This part collects the torque of three planet gears and delivers it to a coupling: up to 20 N·m at 600 rpm, reversing, in grease. Datum z = 0 is the gearbox's mounting face, positive toward the motor.
- Coupling hub: 20 mm bore, z = -28 to -4, stopped by a shoulder; key 6 x 6 x 20.
- Seal lip for a 24 mm shaft at z = 2.
- Two bearings, 25 mm bore, at z = 7 to 19 and 28 to 40, with inner rings 32 mm outside and a loose spacer between them. They need clamping axially on this part; a 25 x 1.2 retaining ring is available.
- Three planet pins at radius 18, 120° apart, with 7.025 mm stems 10 mm long. Thrust washers, 18 mm across, bear at z = 53.
- The gearbox housing, bored 47 mm, ends at z = 41. From there the ring gear leaves a 61 mm bore up to z = 53, where its teeth begin. The sun starts at z = 54.

We build 500 a year.

Shaft and disc in one piece avoid a joint that would have to carry 20 N·m. It is turned in heat-treated 42CrMo4, with the seal track and bearing journal ground. Torsion in the 20 mm shaft is only 16 × 20,000 / (π × 20³) = 13 MPa before the keyway, so fits set the sizes, not strength.

Diameters rise toward the motor: 19.98, 24, 25.01, 28.8 and 54 mm. The front bearing therefore passes the seal track without scratching it. The seal itself gets a cone as its lead-in, from 21.5 to 24 mm over a length of 3 mm: a 0.4 mm chamfer would start at 23.2 mm, where a lip for a 24 mm shaft wants about 21.5 mm, or it may fold. The track has its full 24 mm from z = -1 on, 3 mm before the lip's place. The cone's small end also stops the coupling hub. The hub's bore may be chamfered by no more than 0.5 mm, which leaves it a face (21.5 - 21) / 2 = 0.25 mm wide to stop on. The 28.8 mm shoulder touches only the rear inner ring. Its edge is broken by no more than 0.2 mm, which leaves a face 28.4 mm across, and a 6005 bearing wants at least 28.2 mm; a 28 mm shoulder would miss that even with a sharp edge. It clears the pin holes, which begin at 18 - 3.5 = 14.5 mm radius, by 0.1 mm.

A groove at z = 5.8 to 7.1 takes the ring that holds the stack. Its front wall lies one ring thickness, 1.2 mm, before the front bearing; a 1.3 mm groove that ended at the bearing would leave 0.1 mm of play. Tolerances still leave some: up to 0.12 mm for each narrow bearing, 0.06 mm for a thin ring, and 0.1 mm for the groove, whose front wall is turned 34.2 to 34.3 mm from the shoulder, so 0.4 mm in all. The spacer must be picked by length at assembly to take this up, and its designer is asked for lengths from 9 to 9.4 mm in steps of 0.05 mm. Bearings, ring and groove are measured first, and the longest spacer that fits goes in. That leaves less than 0.05 mm, within which only the journal's press fit holds the inner rings.

The disc is 54 mm across, and its 0.4 mm chamfer leaves a flat face to 26.6 mm radius. The thrust washers reach 18 + 9 = 27 mm, so they overhang the flat by 0.4 mm at their outermost point, which does no harm. It is 10 mm thick for the full stem length. The pin holes are reamed to 7.0 mm, a 0.025 mm press, with small countersinks to start the pins. The keyway is 3.5 mm deep.

CAD program (OpenSCAD, mm):

```openscad
// Carrier.

$fn = 96;
eps = 0.01;

EDGE = 0.5;  // lead-in chamfer
TURNED_EDGE = 0.4;
BEARING_PRESS = 0.01;  // m5 journal
BLOCK_W = 162;
SIDE_X = BLOCK_W / 2;
JOURNAL_D = 25;  // 6005 bearing
BEARING_W = 12;
BEARING_X = 37;
PULLEY_END = BEARING_X + BEARING_W;
RING_25 = [23.9, 1.2, 1.3];  // DIN 471
FLANGE_T = 24;
OUTPUT_X = SIDE_X + FLANGE_T;
HUB_NECK_L = 4;
HUB_BODY_L = 8;
HUB_GAP = 16;
CLAMP_HUB_L = 24;
SHAFT_D = 20;
KEY_W = 6;
KEY_L = 20;
KEY_SINK = 3.5;
KEY_START = 2;
SPIDER_X = PULLEY_END + HUB_NECK_L + HUB_BODY_L;
SHAFT_X = SPIDER_X + HUB_GAP;
MODULE = 0.8;
SUN_TEETH = 18;
PLANET_TEETH = 27;
ORBIT_R = MODULE * (SUN_TEETH + PLANET_TEETH) / 2;
PLANET_ANGLES = [0, 120, 240];
FRONT_BEARING_Z = 7;
REAR_BEARING_Z = 28;
TRACK_D = 24;
TRACK_L = 8;
LEAD_D = 21.5;  // the seal's lip climbs onto its track from here, at 23 degrees
LEAD_L = 3;
SHOULDER_D = 28.8;
SHOULDER_L = 3;
SHOULDER_EDGE = 0.2;  // leaves the rear bearing a face 28.4 across
DISC_D = 54;
DISC_L = 10;
DISC_Z = REAR_BEARING_Z + BEARING_W + SHOULDER_L;
PIN_D = 7;
PIN_EDGE = 0.3;
KEY_ANGLE = 120;

SHAFT_Z = SHAFT_X - OUTPUT_X;
TRACK_Z = SHAFT_Z + CLAMP_HUB_L;
JOURNAL_Z = TRACK_Z + TRACK_L;
SHOULDER_Z = DISC_Z - SHOULDER_L;
SHAFT_R = (SHAFT_D - 0.02) / 2;
JOURNAL_R = (JOURNAL_D + BEARING_PRESS) / 2;
CARRIER_OUT = [
    [SHAFT_R - TURNED_EDGE, SHAFT_Z],
    [SHAFT_R, SHAFT_Z + TURNED_EDGE],
    [SHAFT_R, TRACK_Z],
    [LEAD_D / 2, TRACK_Z],
    [TRACK_D / 2, TRACK_Z + LEAD_L],
    [TRACK_D / 2, JOURNAL_Z - EDGE],
    [JOURNAL_R, JOURNAL_Z + TURNED_EDGE],
    [JOURNAL_R, SHOULDER_Z],
    [SHOULDER_D / 2 - SHOULDER_EDGE, SHOULDER_Z],
    [SHOULDER_D / 2, SHOULDER_Z + SHOULDER_EDGE],
    [SHOULDER_D / 2, DISC_Z],
    [DISC_D / 2 - TURNED_EDGE, DISC_Z],
    [DISC_D / 2, DISC_Z + TURNED_EDGE],
    [DISC_D / 2, DISC_Z + DISC_L - TURNED_EDGE],
    [DISC_D / 2 - TURNED_EDGE, DISC_Z + DISC_L]
];
KEY_Z = SHAFT_Z + KEY_START + KEY_L / 2;
CARRIER_GROOVE = FRONT_BEARING_Z - RING_25[1];  // the ring fills the room between this wall and the bearing

module turned_body() {
    rotate_extrude()
        polygon(concat([[0, SHAFT_Z]], CARRIER_OUT, [[0, DISC_Z + DISC_L]]));
}

module groove(d0, d1, z, width) {
    rotate_extrude()
        translate([d0 / 2, z])
            square([(d1 - d0) / 2, width]);
}

module pin_hole() {
    translate([0, 0, -DISC_L - eps])
        cylinder(h = DISC_L + 2 * eps, d = PIN_D);
    translate([0, 0, -PIN_EDGE])
        cylinder(h = PIN_EDGE + eps, r1 = PIN_D / 2, r2 = PIN_D / 2 + PIN_EDGE + eps);
}

module key() {
    translate([SHAFT_D / 2 - KEY_SINK, 0, 0])
        rotate([90, 0, 90])
            linear_extrude(height = KEY_W)
                hull()
                    for (side = [-1, 1])
                        translate([0, side * (KEY_L - KEY_W) / 2])
                            circle(d = KEY_W);
}

difference() {
    turned_body();
    groove(RING_25[0], SHOULDER_D, CARRIER_GROOVE, RING_25[2]);
    for (a = PLANET_ANGLES)
        rotate([0, 0, a])
            translate([ORBIT_R, 0, DISC_Z + DISC_L])
                pin_hole();
    translate([0, 0, KEY_Z])
        rotate([0, 0, KEY_ANGLE])
            key();
}
```
